- Closes the drive end of a vane vacuum pump's second stage, holds the front bush and houses the oil pump.
- Datum: shaft axis; positions (right, up) seen from the motor.
- Iron cylinder: bore 88 at (−6, 0), where the 76 rotor has a gap of 0.04; intake 18 at (−44, 50); oil duct (0, 51).
- Bush: 24 outside, 16 long; 125 N (half of 1.5 bar on 76 × 22).
- Gears: 34 and 22 across, 5.95 thick; the smaller on an 8 mm pin at (−18.4, −18.4).
- Flat housing face: oil port (−53, 24) in an open pocket 23 × 13 about (−52, 27), which the plate must cover and seal, ballast air (55, 84). Air enters the stage at (19.8, −34.2), past a 5 mm check ball.
- M8 bolts: (±42, −46), (−15, 55), (40, 54). M6 screws into the cylinder: (24, 56), (−12, −60). Dowels 6: (12, 56), (−27, −55).
- M12 strainer: (14, −66).
- Oil: 1.6 bar, 90 °C.
- 2,400 yearly.

One plate has to be chamber wall, bearing seat and pump body. I cast it in iron in a sand mould: it is thick, both faces are ground anyway, and it grows with the iron cylinder. The bush helps to set the rotor's 0.04 gap, so two dowels place the plate on the cylinder.

The thickness of 23 is 6 for the gears, 16 for the bush and 0.5 free at each end of the bush. The gear pockets are 34.1 and 22.1 across, which leaves 0.05 round the teeth and 0.05 endwise.

Oil and air run in grooves 4 deep, milled into the face that the housing covers. Only the bush's feed is a cross drilling that needs a plug.

The check ball sits in a 6 mm bore that the 3.5 mm ballast port cuts into, so little compressed gas is trapped between ball and chamber. The M6 heads are sunk 12 deep, below the housing's face.

The model, in build123d:

```python
"""Front plate."""

from functools import cache
from math import cos, radians, sin, sqrt
from build123d import *

CLEAR = {3: 3.4, 4: 4.5, 5: 5.5, 6: 6.6, 8: 9}
PLAY = 0.05
PIN_GRIP = 0.015


def polar(r, angle, centre=(0, 0)):
    """A place (x, y) at an angle from the top, in the sense in which the rotors turn: anticlockwise, seen from the motor."""
    return centre[0] - r * sin(radians(angle)), centre[1] + r * cos(radians(angle))


def pair(*spots):
    return [(side * a, b) for a, b in spots for side in (-1, 1)]


HEAD_HOLE = 11
INLET = (40, -53)
BORE_D = 88
ROTOR_D = 76
SEAL_GAP = 0.04
OFFSET = (BORE_D - ROTOR_D) / 2 - SEAL_GAP
TRANSFER_ANGLE, SEAL_TURN = -60, 30  # the passage from the long first stage to this short second one lies before the long one's sealing line, and behind the short one's
LONG_CENTRE, SHORT_CENTRE = polar(-OFFSET, TRANSFER_ANGLE + SEAL_TURN), polar(-OFFSET, TRANSFER_ANGLE - SEAL_TURN)
FRONT_T = 23
END_T = 11
FRONT_BUSH_D = 24
JOURNAL = 20
TIE_BOLTS = [*pair((42, -46)), (-15, 55), (40, 54)]
DOWELS = [(12, 56), (-27, -55)]
DOWEL_D = 6
STACK_SCREWS = [(24, 56), (-12, -60)]
MODULE_TOP = 65
DUCT_THREAD = 10
GALLERY = (-44, 50)
GALLERY_D = 18
VALVE_FACE = 57
VALVE_Z = -26
OIL_DUCT = (0, 51)
DUCT_D = 5
DUCT_R = 60
DUCT_SEAT = 8
DUCT_SINK = 12
STRAINER = (14, -66)
STRAINER_D = 12
GEAR_M = 1
GEAR_TEETH = 32
IDLER_TEETH = 20
GEAR_T = 6
IDLER_PIN = 8
IDLER_HOLE = 17
IDLER_ANGLE = 135
IDLER = polar(GEAR_M * (GEAR_TEETH + IDLER_TEETH) / 2, IDLER_ANGLE)
MESH = polar(GEAR_M * GEAR_TEETH / 2, IDLER_ANGLE)
FEED = (INLET[1], 24)
BALLAST = (38, 55)
AIR_DUCT, CHECK, BALLAST_PORT, BALLAST_PORT_D, BALLAST_PORT_L = (BALLAST[1], 84), (22, -32), polar(39.5, -150), 3.5, 13
SEAT_D = 8
SEAT_X = 8
CHECK_D = 4.2
CHECK_L = 19
BALL_D = 5
BALL_LIFT = 1
BALL_X = SEAT_X - CHECK_D / 2 + BALL_D / sqrt(2)
BALL_ROOM = BALL_X + BALL_LIFT + sqrt(BALL_D**2 - CHECK_D**2) / 2
OIL_GROOVES = [[polar(7, IDLER_ANGLE + 90, MESH), polar(16, IDLER_ANGLE + 90, MESH), (0, -50), STRAINER],
               [polar(7, IDLER_ANGLE - 90, MESH), polar(16, IDLER_ANGLE - 90, MESH), (-30, FEED[1]), FEED], [(-30, FEED[1]), OIL_DUCT]]
AIR_GROOVE, GROOVE_DEPTH, OIL_GROOVE_W, AIR_GROOVE_W = [AIR_DUCT, (52, 10), CHECK], 4, 6, 4
ADD = Mode.ADD
CUT = Mode.SUBTRACT


def level(z):
    return Plane.XY.offset(z)


def rise(plane, sketch, length, taper=0, mode=ADD):
    """Extrudes a sketch from a plane, with its normal or against it; the draft narrows it."""
    solid = extrude(sketch, abs(length), dir=(0, 0, 1), taper=taper, mode=Mode.PRIVATE)
    add(plane * (solid if length > 0 else solid.mirror(Plane.XY)), mode=mode)


def bosses(plane, spots, d, length, taper=0, mode=ADD):
    with BuildSketch() as sketch:
        with Locations(*spots):
            Circle(d / 2)
    rise(plane, sketch.sketch, length, taper, mode)


def holes(plane, spots, d, depth, taper=0):
    bosses(plane, spots, d, depth, taper, CUT)


def slots(path, width):
    with BuildSketch(mode=Mode.PRIVATE) as sketch:
        for a, b in zip(path, path[1:]):
            SlotCenterPoint((Vector(a) + Vector(b)) / 2, b, width)
    return sketch.sketch


def groove(plane, path, width, depth):
    extrude(plane * slots(path, width), depth, mode=CUT)


@cache
def module_outline(front=False):
    with BuildSketch() as sketch:
        for spots, r in (([LONG_CENTRE], BORE_D / 2 + 10), ([SHORT_CENTRE], BORE_D / 2 + 7), ([GALLERY], GALLERY_D / 2 + 10), (TIE_BOLTS[:2], 10.5),
                         ([DOWELS[1], STACK_SCREWS[1]], 8.5)):
            with Locations(*spots):
                Circle(r)
        Polygon((0, VALVE_Z - 11), (VALVE_FACE + 3, VALVE_Z - 11), (VALVE_FACE + 3, 51), (45, MODULE_TOP), (-36, MODULE_TOP), (-36, 0), align=None)
        if front:
            SlotCenterPoint((FEED[0], FEED[1] + 8), FEED, 29)
            SlotCenterPoint((AIR_DUCT[0] - 3, 50), AIR_DUCT, 18)
            SlotCenterPoint((STRAINER[0], -55), STRAINER, 19)
        offset(amount=4)
        offset(amount=-4)
    return sketch.sketch


def duct_mouth(angle, z):
    return Plane((*polar(DUCT_R, angle), z), z_dir=(*polar(1, angle), 0))


def oil_way(mouth):
    """A drilling to the seat of a bush, with a thread for its plug."""
    holes(mouth, [(0, 0)], DUCT_SEAT, DUCT_SINK)
    holes(mouth, [(0, 0)], DUCT_SEAT, -1, 59)
    holes(mouth, [(0, 0)], 6, -DUCT_THREAD)
    holes(mouth, [(0, 0)], DUCT_D, JOURNAL / 2 - DUCT_R)


FRONT_FEED = duct_mouth(0, -(FRONT_T + GEAR_T) / 2)


def front_plate_casting(stock=0):
    with BuildPart() as part:
        rise(level(stock), module_outline(True), -FRONT_T - 2 * stock, 1.2)
    return part.part


back = level(0)
with BuildPart() as part:
    add(front_plate_casting())
    holes(back, [(0, 0)], FRONT_BUSH_D, -FRONT_T)
    holes(back, [(0, 0)], GEAR_M * (GEAR_TEETH + 2) + 2 * PLAY, -GEAR_T)
    holes(back, [IDLER], GEAR_M * (IDLER_TEETH + 2) + 2 * PLAY, -GEAR_T)
    holes(back, [IDLER], IDLER_PIN - PIN_GRIP, -IDLER_HOLE)
    for path in OIL_GROOVES:
        groove(back, path, OIL_GROOVE_W, -GROOVE_DEPTH)
    groove(back, AIR_GROOVE, AIR_GROOVE_W, -GROOVE_DEPTH)
    for d, depth in ((SEAT_D, SEAT_X), (BALL_D + 1, BALL_ROOM), (CHECK_D, CHECK_L)):
        holes(back, [CHECK], d, -depth)
    for spots, d in (([GALLERY], GALLERY_D), (TIE_BOLTS, CLEAR[8]), (STACK_SCREWS, CLEAR[6]), (DOWELS, DOWEL_D), ([OIL_DUCT], DUCT_D), ([STRAINER], 10.2)):
        holes(back, spots, d, -FRONT_T)
    holes(back, STACK_SCREWS, HEAD_HOLE, END_T - FRONT_T)
    holes(level(-FRONT_T), [BALLAST_PORT], BALLAST_PORT_D, BALLAST_PORT_L)
    holes(level(-FRONT_T), [STRAINER], STRAINER_D, 13)
    oil_way(FRONT_FEED)

result = part.part
```
